- 12,000 a year, six in each refrigerated bath.
- Each carries condensing R-134a across a stack of 87 aluminium fins and back, and gives its heat to them.
- It passes through two rows of 9.5 mm holes, 36 mm apart, in the fins and in two end plates. The plates' outer faces are 281 mm apart.
- Both open ends stand 9.5 mm outside the near plate. Connecting tubes of 8 mm outside diameter enter them by 8 mm and must seal there for life.
- Beyond the far plate, a side panel stands 53 mm away.
- Pressure: 18 bar at worst. The tube doesn't move in use.
- Inside: refrigerant and ester oil, so clean and dry. Outside: room air drawn through a filter.

Two passes through the fins could be two straight tubes, but those would need a joint at each end. A single U leaves joints on one side only, where a torch can reach them all.

I bend it from copper tube that measures 9.5 × 0.7 mm once expanded. Copper conducts heat well, brazes easily and is soft enough to be expanded tight into the fins.

- **Bore:** 9.5 − 2 × 0.7 = 8.1 mm. The 8 mm connecting tube slides in with 0.05 mm all round, a brazing gap, so the end needs no separate socket.
- **Wall:** at 18 bar the hoop stress is 1.8 × 8.1 / (2 × 0.7) = 10 MPa, which is low for copper.
- **Bend:** the radius is 18 mm, half the row spacing and about 1.9 diameters.
- **Legs:** 295 mm. That covers the 9.5 mm end and the 281 mm over the plates, and starts the bend 4.5 mm outside the far plate.

CAD program (OpenSCAD, mm):

```openscad
// Hairpin tube.

$fn = 96;

TUBE = [9.5, 0.7];  // diameter, wall
TUBE_PITCH = 36;
CORE_Y = 139;
TUBE_END_Y = 150;

HAIRPIN_LEG = TUBE_END_Y + CORE_Y + 6;

module section(d, wall, r) {
    translate([r, 0])
        difference() {
            circle(d = d);
            circle(r = d / 2 - wall);
        }
}

module hairpin(leg, d, wall, r) {
    translate([0, leg, 0]) {
        // legs
        for (side = [0, 1])
            mirror([side, 0, 0])
                rotate([90, 0, 0])
                    linear_extrude(height = leg)
                        section(d, wall, r);

        // return bend
        rotate_extrude(angle = 180)
            section(d, wall, r);
    }
}

hairpin(HAIRPIN_LEG, TUBE[0], TUBE[1], TUBE_PITCH / 2);
```
